Each motor of a 25 kg quadcopter turns a two-blade propeller whose blades fold. The hub carries the blades from below; a cover closes it from above. Heights are from the motor's seat.

- Seat: 9.96 mm pilot, 4 mm high; four M4 screws on a 23 mm circle, at 45° to the blades.
- Blade pivots: 27 mm to each side. A root is round, 27 mm across, with flanks 14 mm from its centre line. Blades swing 90° each way and must stop there.
- On each pivot, from below: wave spring 14 mm across and 2.2 mm high, washer 0.5, blade eye 7, washer 0.5, cover.
- A bush of 7.96 mm, 11.2 mm long, fills the eye; an M5 bolt from above clamps it under the cover.
- Pull 2.2 kN per blade; torque 5.2 N m.
- 200 a year.

The blades' pull makes strength and true pivot spacing the main points, so the hub is milled from 7075-T6 and anodised, with its pilot bore reamed.

The base is a rounded bar, 86 x 32 x 7.5 mm. At a pivot 183 mm² of it remain, so one blade's whole pull gives 12 MPa in tension. The pull acts at the eye's middle, 12 mm up and 8.5 mm above the centroid of that section. If the cover took none of it, the bending of 19 N m would add 96 MPa at the top of the base: 108 MPa in all, against some 500 MPa at which 7075-T6 yields. Each pivot has three steps: an M5 thread, a pilot 1 mm deep that holds the bush in place, and a seat 1.7 mm deep for the wave spring. The spring then stands 0.5 mm above the base and presses the blade's washers.

A middle block rises to 16 mm, level with the bushes, and carries the cover. Its faces lie 14.1 mm from the pivots. The round root passes with 0.6 mm to spare, and the flank meets the face at 90°, so the block is also the stop. The M4 screws run down through it.

The model, in CadQuery:

```python
"""Hub."""

import cadquery as cq

M4_CLEAR = 4.3
LEAD_IN = 0.5
PILOT_D = 10
HUB_PCD = 23
PIVOT_R = 27
HUB_W = 32
HUB_T = 7.5
HUB_BLOCK = 25.8  # its sides end the blades' fold
WASHER_T = 0.5
EYE_H = 7
BUSH_D = 8
BUSH_PILOT = 1
ROOT_SPRING, ROOT_SPRING_SEAT_D, SPRING_GAP = (14, 10, 2.2), 14.5, 0.5
ROOT_SPRING_Z = HUB_T + SPRING_GAP - ROOT_SPRING[2]
BUSH_Z, HUB_GAP = ROOT_SPRING_Z - BUSH_PILOT, SPRING_GAP + EYE_H + 2 * WASHER_T

PIVOTS = [(x, 0) for x in (-PIVOT_R, PIVOT_R)]

block = cq.Workplane("XY").box(HUB_BLOCK, HUB_W, HUB_T + HUB_GAP, centered=(True, True, False))

hub = (
    cq.Workplane("XY")
    .slot2D(2 * PIVOT_R + HUB_W, HUB_W)
    .extrude(HUB_T)
    .union(block)
)

# pilot bore, with a chamfer at the mouth
hub = (
    hub.copyWorkplane(cq.Workplane("XY", origin=(0, 0, HUB_T + HUB_GAP)))
    .pushPoints([(0, 0)])
    .hole(PILOT_D)
    .faces("<Z")
    .edges("%CIRCLE")
    .edges(cq.selectors.RadiusNthSelector(0))
    .chamfer(LEAD_IN)
)

# hub screws
hub = (
    hub.copyWorkplane(cq.Workplane("XY", origin=(0, 0, HUB_T + HUB_GAP)))
    .polarArray(HUB_PCD / 2, 45, 360, 4)
    .hole(M4_CLEAR)
)

# pivots, with seats for the bushes and the root springs
hub = (
    hub.copyWorkplane(cq.Workplane("XY", origin=(0, 0, HUB_T)))
    .pushPoints(PIVOTS)
    .cboreHole(5, BUSH_D, HUB_T - BUSH_Z)
    .copyWorkplane(cq.Workplane("XY", origin=(0, 0, HUB_T)))
    .pushPoints(PIVOTS)
    .circle(ROOT_SPRING_SEAT_D / 2)
    .cutBlind(ROOT_SPRING_Z - HUB_T)
)

result = hub
```
